This is the turning shell of a robot's driven wheel. It carries the tyre outside and the motor's magnet ring inside, around a standing stator.

- z = 0 is the open face toward the robot. A cover closes it, centred in a 104 mm bore to a depth of 3 mm and held by six M3 screws on a 55.5 mm radius.
- Tyre: bore 118 mm, from z = 0 to 42, bonded.
- Magnet ring: 104 mm outside, from 7 to 31, bonded. Only 0.5 mm of air separates it from the stator.
- The windings end at z = 33.5, within a radius of 42 mm.
- Outer bearing 6002 (32 × 9 mm) from 37 to 46. Its outer ring turns with the hub. The axle ends at 46.
- Load: 158 N at the tyre's middle, doubled on bumps, and 13 N m.
- Floor dust must stay out.

We build 400 wheels a year.

With 0.5 mm of air in the motor, the magnet seat and the bearing seat must share one axis. So I turn the hub from solid aluminium bar and cut both in one chucking.

The 104 mm bore ends in a step at z = 31, which sets the magnet ring's depth. Behind it a web 5 mm thick starts at 37, clear of the windings by 3.5 mm, and carries the load to the bearing. The bearing seat is 31.98 mm, a light press, since this ring turns.

The outer end stays closed, with 2 mm of metal beyond the bearing's relief, so dust has no way in and no seal is needed there. The boss tapers from 56 to 40 mm.

The rim is 7 mm thick between tyre and bore. That leaves 2 mm on each side of the M3 threads, which go 9 mm deep.

The model, in CadQuery:

```python
"""Wheel hub."""

import cadquery as cq

TYRE_W = 42
HUB_D, HUB_BORE, HUB_DEPTH, HUB_NOSE, BOSS_D = 118, 104, 37, 50, 44
COVER_SCREW_R = 55.5
COVER_SCREWS = 6
BEARING_D = 32
BEARING_W = 9
RELIEF_D = 25
STACK_Z = 8
STACK_L = 22
BEARING_SEAT = BEARING_D - 0.02


def turned(*outline):
    """Half the section of a round piece, from (diameter, z) corners."""
    return cq.Workplane("XZ").polyline([(d / 2, z) for d, z in outline]).close()


AXLE_TIP = HUB_DEPTH + BEARING_W
RING_SEAT = STACK_Z + STACK_L + 1
HUB_INSIDE = [(HUB_BORE + 1, 0), (HUB_BORE, 0.5), (HUB_BORE, RING_SEAT), (HUB_BORE - 6, RING_SEAT), (HUB_BORE - 6, HUB_DEPTH),
              (BEARING_D + 1, HUB_DEPTH), (BEARING_SEAT, HUB_DEPTH + 0.5), (BEARING_SEAT, AXLE_TIP), (RELIEF_D, AXLE_TIP)]
HUB_OUTSIDE = [(BOSS_D - 4, HUB_NOSE), (BOSS_D + 12, TYRE_W), (HUB_D - 2, TYRE_W), (HUB_D, TYRE_W - 1)]
HUB_TAP = 9

relief = AXLE_TIP + 2
hub = turned(
    (HUB_D, 0), *HUB_INSIDE, (RELIEF_D, relief), (0, relief), (0, HUB_NOSE), *HUB_OUTSIDE
).revolve(360, (0, 0, 0), (0, 1, 0))
cover_holes = (
    cq.Workplane("XY")
    .polarArray(COVER_SCREW_R, 0, 360, COVER_SCREWS)
    .circle(1.5)
    .extrude(HUB_TAP)
)

result = hub.cut(cover_holes)
```
